On the right of a 48 kg farm quadcopter, one part has to join the frame to the rear leg and carry the battery's cradle and a tail beam. Measured from the aircraft's centre line, the rotors' mid-point and the ground (x left, y aft, z up), its inner face lies at x = −97 beside the battery; it bolts between frame plates whose inner faces are at z = 258 and 312, with M5 at x = −118, y = 0 and 32, and an M4 clip at x = −121.5, y = 16, below. At (y, z) it takes M5 screws for two cross rods (107, 272 and 305), the cradle (138, 290) and the leg (202, 264; 175, 303; 199, 351), M4 for the beam (224, 296 and 316), and an 8 mm pin (52, 285.5); a 4 g landing puts 470 N upward on the skid at x = −234, y = 313, and 4,000 are needed a year.

One folded sheet can reach from the frame plates to the leg with no joint between. I use 3 mm S355MC steel, which takes a 90 degree bend at 4 mm radius, laser-cut and zinc-plated. Both tabs fold outward, so the battery's side stays flat, and carry press-in nuts because the frame closes over them. The nuts are the hardened kind for stainless sheet, as S355MC can be too hard for plain ones.

Each bend ends in an R4 relief, which is a notch. The lower flange therefore runs on to y = 88 and the upper one stops at y = 44, so the notches don't share a section. Above the lower relief about 60 mm of depth remains. There 470 N × 0.22 m = 103 N m gives roughly 57 MPa in the sheet's own plane. The section through the pin's hole at y = 52, under the upper relief, is weaker. Its 43 mm of web, less the 8.4 mm hole, and the 31 mm flange have a modulus of about 1,125 mm³, so 470 N × 0.261 m = 123 N m gives about 109 MPa.

The skid stands 137 mm outboard, and that twist comes on top. The cross rods and beam share it with the far side. This is why the sheet is steel: in 3.04 mm 5052-H32 I expect yielding to begin a little above 3 g, not at 4 g. A yield strength of 355 MPa against 193 MPa, in a slightly thinner sheet, lifts that to 3 g × 355/193 × (3/3.04)² = about 5.4 g, for some 0.4 kg more. The left plate takes the same landing, so I ask its designer for the same steel.

The model, in build123d:

```python
"""Side plate right."""

import functools
import math
from build123d import *

UP, DOWN, AFT, FORE, LEFT, RIGHT = (Vector(v) for v in ((0, 0, 1), (0, 0, -1), (0, 1, 0), (0, -1, 0), (1, 0, 0), (-1, 0, 0)))
CUT = Mode.SUBTRACT
CLEAR = {3: 3.4, 4: 4.5, 5: 5.5}  # ISO 273 clearance holes
CLINCH_HOLE = {3: 4.2, 4: 5.4, 5: 6.4}  # for self-clinching nuts and standoffs
ARM_Z = 285
PLATE_T, SHEET_T, FRAME_GAP = 3, 1.9, 54  # this plate is S355MC steel, zinc-plated
LOW_Z, HIGH_Z = ARM_Z - FRAME_GAP / 2, ARM_Z + FRAME_GAP / 2  # the plates' inner faces
SIDE_X, SIDE_TAB_Y, SIDE_TAB_W, SIDE_BOLTS = 97, (-12, 44), 31, [(118, 0), (118, 32)]  # inner face of the tail's side plates
SIDE_FLANGE_END, SIDE_RELIEF_R = 88, 4  # the lower tab runs on as a flange past the upper one's bend relief
SIDE_PLAN = [(215, 250, 10), (262, 262, 8), (266, 278, 8), (210, 362, 10), (114, 376, 8), (108, 344, 20), (85, 321, 40), (70, 317, 4)]  # y, z
RODS = [(107, 272), (107, 305)]
TAIL_PORTS = [(224, 296), (224, 316)]
CRADLE_BOLT = (138, 290)
SIDE_SLOT = [(122, 257, 3), (168, 257, 3), (168, 264, 3), (122, 264, 3)]
CLIP_SCREW = (121.5, 16)
REAR_SOCKET_BOLTS = [(202, 264), (175, 303), (199, 351)]
LATCH_AT = (52, 285.5)
LATCH_PIN = (8, 5)


def outline(points):
    """A face through corners (x, y) or (x, y, radius)."""
    ends, edges = [], []
    for before, here, after in zip([points[-1], *points[:-1]], points, [*points[1:], points[0]]):
        corner = Vector(here[:2])
        if len(here) < 3:
            ends.append((corner, corner))
            continue
        a, b = ((Vector(p[:2]) - corner).normalized() for p in (before, after))
        half = math.acos(a.dot(b)) / 2
        reach = here[2] / math.tan(half)
        ends.append((corner + a * reach, corner + b * reach))
        edges.append(Edge.make_three_point_arc(ends[-1][0], corner + (a + b).normalized() * (here[2] / math.sin(half) - here[2]), ends[-1][1]))
    edges += [Edge.make_line(p[1], q[0]) for p, q in zip(ends, [*ends[1:], ends[0]]) if (p[1] - q[0]).length > 1e-6]
    face = Face(Wire(edges))
    return face if face.normal_at().Z > 0 else -face


def blank(plan, holes=(), windows=()):
    """A flat pattern: its outline, less holes (diameter, places) and windows."""
    with BuildSketch() as flat:
        add(outline(plan))
        for d, places in holes:
            with Locations(*[tuple(p)[:2] for p in places]):
                Circle(d / 2, mode=CUT)
        for window in windows:
            add(outline(window), mode=CUT)
    return flat.face()


BEND_K, BEND_RADIUS = 0.43, {PLATE_T: 4, SHEET_T: 2.5}


def allowance(t, angle=90):
    return math.radians(abs(angle)) * (BEND_RADIUS[t] + BEND_K * t)


def setback(t):
    """From a square bend's line in the flat to the outer face of either leg."""
    return BEND_RADIUS[t] + t - allowance(t) / 2


def fold(flat, t, bends, on):
    """Adds a flat pattern as sheet, with the flange to the right of each bend line (from, to, angle) folded up, or down by a negative angle."""
    strips = []
    for a, b, angle in bends:
        a, b = Vector(a), Vector(b)
        half = (b - a).normalized().cross(UP) * allowance(t, angle) / 2
        strips.append((a - half, b - half, b + half, a + half))
    faces = flat.cut(*[Face(Wire.make_polygon(strip)) for strip in strips]).faces()
    solids = [Solid.extrude(faces.sort_by_distance((strips[0][0] + strips[0][1]) / 2)[0], UP * t)]
    for (a, b, far_b, far_a), (_, _, angle) in zip(strips, bends):
        hinge = Axis(a + UP * (t + BEND_RADIUS[t]), a - b) if angle > 0 else Axis(a + DOWN * BEND_RADIUS[t], b - a)
        solids.append(Solid.revolve(Face(Wire.make_polygon([a, b, b + UP * t, a + UP * t])), abs(angle), hinge))
        solids.append(Solid.extrude(faces.sort_by_distance((far_a + far_b) / 2)[0], UP * t).translate(a - far_a).rotate(hinge, abs(angle)))
    add([s.moved(on.location) for s in solids])


def side_plate_sheet():
    """Flat pattern, bends and place of the left side plate, whose two tabs fold outward between the frame plates."""
    (y0, y1), y2, r, back = SIDE_TAB_Y, SIDE_FLANGE_END, SIDE_RELIEF_R, setback(PLATE_T)
    low, high, tab, relief = LOW_Z + back, HIGH_Z - back, SIDE_TAB_W - back, allowance(PLATE_T) / 2 + r
    plan = [(y0, low - tab, 4), (y2, low - tab, 12), (y2, low + relief, r), (y2 + 2 * r, low + relief, r), (y2 + 2 * r, SIDE_PLAN[0][1], 4), *SIDE_PLAN,
            (y1 + 3 * r, high - relief, 15), (y1, high - relief, r), (y1, high + tab, 4), (y0, high + tab, 4)]
    nuts = [(y, line + up * (x - SIDE_X - back)) for x, y in SIDE_BOLTS for line, up in ((low, -1), (high, 1))]
    clip = [(CLIP_SCREW[1], low - (CLIP_SCREW[0] - SIDE_X - back))]
    flat = blank(plan, [(CLINCH_HOLE[5], nuts), (CLINCH_HOLE[4], clip), (CLEAR[5], [*RODS, *REAR_SOCKET_BOLTS, CRADLE_BOLT]), (LATCH_PIN[0] + 0.4, [LATCH_AT]), (CLEAR[4], TAIL_PORTS)], [SIDE_SLOT])
    return flat, PLATE_T, [((y0, low), (y2, low), 90), ((y1, high), (y0, high), 90)], Plane.YZ.offset(SIDE_X)


@functools.cache
def make_side_plate_left():
    with BuildPart() as plate:
        fold(*side_plate_sheet())
    return plate.part


piece = make_side_plate_left()
about = Plane.YZ

with BuildPart() as other:
    add(piece.mirror(about))

result = other.part
```
